One part, used twice, forms the top and base of a circuit-board rack. Datum: centre of its inner face, x along the long side.

- Loader: outline 535 x 460 mm, bearing 10 mm outside the inner face. Nothing stands higher, screw heads included.
- M6 threads inside: posts at x ±255, y ±217.5; brackets at x ±192, y 204.
- Snap-in tracks need openings (x by y) 5 x 20 at x ±192 and 7 x 9 at x ±175, all at y -197, -97, -26, 45, 145. Hooks catch 1.72 mm outside.
- M4 clamp screws slide at x ±222, y -210 to 130, with 15 mm washers outside.
- Stop rod: 5 mm pins at x ±248.5, y ±55 and ±165.
- Two people lift 97 kg by the top, 475 N each. As base it bears 85 kg of boards through brackets and sliding feet.
- Light, conductive, isopropanol-proof.
- 12,000 a year.

Handles, clamps and screw heads all have to fit within 10 mm of height. At 12,000 a year I press the plate from 1.52 mm galvanised steel, whose zinc conducts. That leaves the track hooks 0.2 mm of play. The openings mirror about x = 0, so the plate serves either way up.

A 10 mm rim with inward lips meets the loader. The lips are cut back at the corners to free the post screws.

Each carrying bar spans 100 mm. As a flat strip 32 mm wide it would see 475 x 100 / 8 / (32 x 1.52² / 6) = 482 MPa, about twice what soft steel yields at. So its edges are rolled, and a 1.5 mm crown runs through both roots. The rolls alone raise the section modulus to about 47 mm³, which leaves 475 x 100 / 8 / 47 = 126 MPa at mid-span. But where the rolls end, 3 mm from the roots, the crowned strip has only about 15 mm³ and sees 475 x (100 / 8 - 3 / 2) / 15 = 348 MPa. Soft steel would yield there, so the plate must be pressed from a galvanised steel that yields at 420 MPa, such as HX420LAD. Fields raised 6 mm keep the 7 mm deep rolls outside the inner face, and the crowns end 1 mm below the rim.

Windows save about 0.25 kg. Sag under the boards is to be tested. So is a lift at 475 N a bar, as the rolls stop 3 mm short of the roots.

The part in CadQuery (millimetres):

```python
"""Plate. Top and base alike: the inner face at z = 0, rim and fields standing outward."""

from math import radians, tan
import cadquery as cq

LENGTH = 535
WIDTH = 460
SHEET, BEND_R = 1.52, 1.6
RIM, LIP, LIP_END = 10, 10, 5
CORNER_NOTCH, RELIEF = 14, 3
FIELD_X, FIELD_W, FIELD_L, FIELD_H, FIELD_R, FIELD_SLOPE, FIELD_BLEND = 105, 124, 378, 6, 14, 50, 4
WINDOW, WINDOW_Y, WINDOW_R = 70, 125, 5
SMALL_WINDOW, SMALL_WINDOW_Y = 38, 150
GRIP_W, GRIP_L, BAR_W, CURL_R = 88, 100, 32, 2
CROWN_W, CROWN_L, CROWN_H, CROWN_R, CROWN_SLOPE = 28, 140, 1.5, 12, 76  # stiffens a carrying bar through both roots
FIELD_HOLE, FIELD_HOLE_X, FIELD_HOLE_Y = 6, 144, 175
KEY_X, KEY_W, KEY_D = 222, 6, 17
ROD_X, ROD_PITCH, ROD_HOLE = 248.5, 110, 6
M6_CLEAR = 6.6
POST_X, POST_Y = 255, 217.5
REFERENCE_A = 34  # side face to fixed slot floor
BOARD_GAP = 391
UPRIGHT_X = 192
BRACKET_SCREW_Y = 8
TRACK_Y, TRACK_L, HOOKS = -26, 378, (-171, -71, 0, 71, 171)
HOOK_SLOT_W = 5
HOOK_SLOT_L = 20
PEG_X = -17
PEG_SLOT_W = 7
PEG_SLOT_L = 9
SLIDER_D = 20
BOLT_Y = 15
BEND = BEND_R + SHEET
FIXED_Y = WIDTH / 2 - REFERENCE_A
MOVABLE_Y = FIXED_Y - BOARD_GAP
KEY_L = TRACK_L - SLIDER_D
FIELDS = [(-FIELD_X, 0), (FIELD_X, 0)]


def rounded(width, length, radius):
    """A rectangle with rounded corners."""
    return cq.Sketch().rect(width, length).vertices().fillet(radius)


def plate_openings():
    """All that is pierced through a plate, except the hand holes."""
    slot_end = MOVABLE_Y - BOLT_Y
    sides = (-1, 1)
    return (
        cq.Workplane("XY")
        .rarray(2 * FIELD_X, 2 * WINDOW_Y, 2, 2)
        .placeSketch(rounded(WINDOW, WINDOW, WINDOW_R))
        .extrude(RIM)
        .pushPoints([(0, SMALL_WINDOW_Y)])
        .placeSketch(rounded(SMALL_WINDOW, SMALL_WINDOW, 3))
        .extrude(RIM)
        .rarray(2 * FIELD_HOLE_X, 2 * FIELD_HOLE_Y, 2, 2)
        .circle(FIELD_HOLE / 2)
        .extrude(RIM)
        .rarray(2 * ROD_X, ROD_PITCH, 2, 4)
        .circle(ROD_HOLE / 2)
        .extrude(RIM)
        .rarray(2 * POST_X, 2 * POST_Y, 2, 2)
        .circle(M6_CLEAR / 2)
        .extrude(RIM)
        .pushPoints([(s * UPRIGHT_X, FIXED_Y + BRACKET_SCREW_Y) for s in sides])
        .circle(M6_CLEAR / 2)
        .extrude(RIM)
        .pushPoints([(s * KEY_X, slot_end + KEY_L / 2) for s in sides])
        .slot2D(KEY_L + 2 + KEY_W, KEY_W, 90)
        .extrude(RIM)
        .pushPoints([(s * KEY_X, slot_end + KEY_L) for s in sides])
        .circle(KEY_D / 2)
        .extrude(RIM)
        .pushPoints([(s * UPRIGHT_X, TRACK_Y + y) for s in sides for y in HOOKS])
        .placeSketch(rounded(HOOK_SLOT_W, HOOK_SLOT_L, 0.8))
        .extrude(RIM)
        .pushPoints([(s * (UPRIGHT_X + PEG_X), TRACK_Y + y) for s in sides for y in HOOKS])
        .placeSketch(rounded(PEG_SLOT_W, PEG_SLOT_L, 1))
        .extrude(RIM)
    )


def hand_holes():
    """A window on each side of both carrying bars."""
    bars = cq.Workplane("XY").pushPoints(FIELDS).rect(BAR_W, GRIP_L).extrude(RIM)
    return (
        cq.Workplane("XY")
        .pushPoints(FIELDS)
        .placeSketch(rounded(GRIP_W, GRIP_L, WINDOW_R))
        .extrude(RIM)
        .cut(bars)
        .edges("|Z")
        .filter(lambda e: abs(abs(e.Center().x) - FIELD_X) < BAR_W)
        .fillet(RELIEF)  # rounded roots
    )


def embossed(lift):
    """All that lies under the plate's inner face (lift 0) or outer face (lift SHEET)."""
    form = (
        cq.Workplane("XY")
        .box(LENGTH - 2 * BEND, WIDTH - 2 * BEND, RIM + lift, centered=(True, True, False))
        .translate((0, 0, -RIM))
    )
    for z, width, length, corner, height, slope in (
        (0, FIELD_W, FIELD_L, FIELD_R, FIELD_H, FIELD_SLOPE),
        (FIELD_H, CROWN_W, CROWN_L, CROWN_R, CROWN_H, CROWN_SLOPE),
    ):
        grow = lift * tan(radians(90 - slope) / 2)
        form = form.union(
            cq.Workplane("XY", origin=(0, 0, z + lift))
            .pushPoints(FIELDS)
            .placeSketch(rounded(width + 2 * grow, length + 2 * grow, corner + grow))
            .extrude(height, taper=slope)
        )
        floors = form.faces("|Z").faces(">Z[-2]").vals()
        roots = [edge for floor in floors for wire in floor.innerWires() for edge in wire.Edges()]
        form = form.newObject(roots).fillet(FIELD_BLEND + SHEET - lift)
        form = form.faces(">Z").edges().fillet(FIELD_BLEND + lift)
    return form


def plate_floor():
    """The embossed and pierced sheet between the rims."""
    return embossed(SHEET).cut(embossed(0)).cut(plate_openings()).cut(hand_holes())


def rims(across, along):
    """Two opposite rims with their bends and lips, running along y."""
    return (
        cq.Workplane("XY")
        .box(across, along, RIM)
        .edges("|Y")
        .fillet(BEND)
        .cut(
            cq.Workplane("XY")
            .box(across - 2 * SHEET, along, RIM - 2 * SHEET)
            .edges("|Y")
            .fillet(BEND_R)
        )
        .cut(cq.Workplane("XY").box(across - 2 * LIP, along, RIM))
        .translate((0, 0, RIM / 2))
        .cut(cq.Workplane("XY").box(across - 2 * BEND, along, RIM))
    )


plate = (
    plate_floor()
    .union(rims(LENGTH, WIDTH - 2 * BEND))
    .union(rims(WIDTH, LENGTH - 2 * CORNER_NOTCH).rotate((0, 0, 0), (0, 0, 1), 90))
)

# mitred lips leave the post screws free
x, y = LENGTH / 2, WIDTH / 2
mitres = (
    cq.Workplane("XY", origin=(0, 0, RIM))
    .polyline([
        (x - LIP_END, y),
        (x - CORNER_NOTCH, y),
        (x - CORNER_NOTCH, y - BEND),
        (x - CORNER_NOTCH - LIP + BEND, y - LIP),
        (x - LIP, y - CORNER_NOTCH - LIP + LIP_END),
        (x - LIP_END, y - CORNER_NOTCH),
    ])
    .close()
    .extrude(-SHEET)
)
mitres = mitres.union(mitres.mirror("XZ", (0, 0, 0)))
mitres = mitres.union(mitres.mirror("YZ", (0, 0, 0)))
plate = plate.cut(mitres)

# rolled edges of the carrying bars
curl_l = GRIP_L - 2 * RELIEF
curls = (
    cq.Workplane("XZ", origin=(0, curl_l / 2, FIELD_H - CURL_R))
    .pushPoints(FIELDS)
    .slot2D(BAR_W + 2 * (CURL_R + SHEET), 2 * (CURL_R + SHEET))
    .pushPoints(FIELDS)
    .slot2D(BAR_W + 2 * CURL_R, 2 * CURL_R)
    .extrude(curl_l)
    .cut(cq.Workplane("XY").pushPoints(FIELDS).box(BAR_W, GRIP_L, 2 * RIM))
)

result = plate.union(curls)
```
